Between sessions this part covers a round bowl of seed beads, and it lets them be poured out into a tube with a 13 mm mouth. The largest beads are about 4 mm. Heights are from the bowl's flat rim: the opening is 70.5 mm across, a central boss ends 2.5 mm below, and a polished 6 mm steel spindle rises on the axis, straight up to 35.5 mm. Fingers need 25 mm of that straight length, and the user takes the part off with one hand before every use. At rest nothing presses on it but its own weight. Rooms vary from 30 to 70% humidity. Production is 20,000 a year with no money for moulds.

The spindle already marks the centre, so a flat disc with a hole is enough; it needs no step, hinge or catch. It is loose, though, and slides off the spindle when the bowl is tipped past level, so a thumb must hold it against the rim during pouring. I cut it from beech board on a router.

The hole is 6.8 mm, so the disc drops over the 6 mm spindle freely and can shift by 0.4 mm. At 77 mm across it still overlaps the opening by 2.85 mm at the worst side. A thickness of 8 mm leaves 27.5 mm of straight spindle for the fingers, and gives a disc under ten thicknesses wide, which resists cupping.

For pouring, a round-ended notch 10 mm wide runs 15 mm in from the edge. It reaches 11.75 mm inside the opening and keeps the stream narrower than the tube. It passes 4 mm beads, but at only 2.5 beads wide they can bridge across it and then need a shake. The notch is always open, so beads will spill if the bowl is knocked over.

CAD program (FreeCAD, mm):

```python
"""Lid."""

import FreeCAD as App
import Part
from FreeCAD import Vector

EDGE = 0.3  # eased edges of the wood
LID_D, LID_T, LID_HOLE = 77, 8, 6.8
NOTCH_W = 10
NOTCH_DEPTH = 15

notch_x = LID_D / 2 - NOTCH_DEPTH + NOTCH_W / 2  # centre of the round end
notch = Part.makeBox(NOTCH_DEPTH, NOTCH_W, LID_T, Vector(notch_x, -NOTCH_W / 2, 0))
notch = notch.fuse(Part.makeCylinder(NOTCH_W / 2, LID_T, Vector(notch_x, 0, 0)))
notch = notch.removeSplitter()

lid = Part.makeCylinder(LID_D / 2, LID_T).cut(notch).removeSplitter()

# all edges of the top and bottom faces
rims = [e for e in lid.Edges if abs(e.Vertexes[0].Z - e.Vertexes[-1].Z) < 1e-6]
lid = lid.makeChamfer(EDGE, rims)

lid = lid.cut(Part.makeCylinder(LID_HOLE / 2, LID_T))

result = lid
Part.show(result)
```
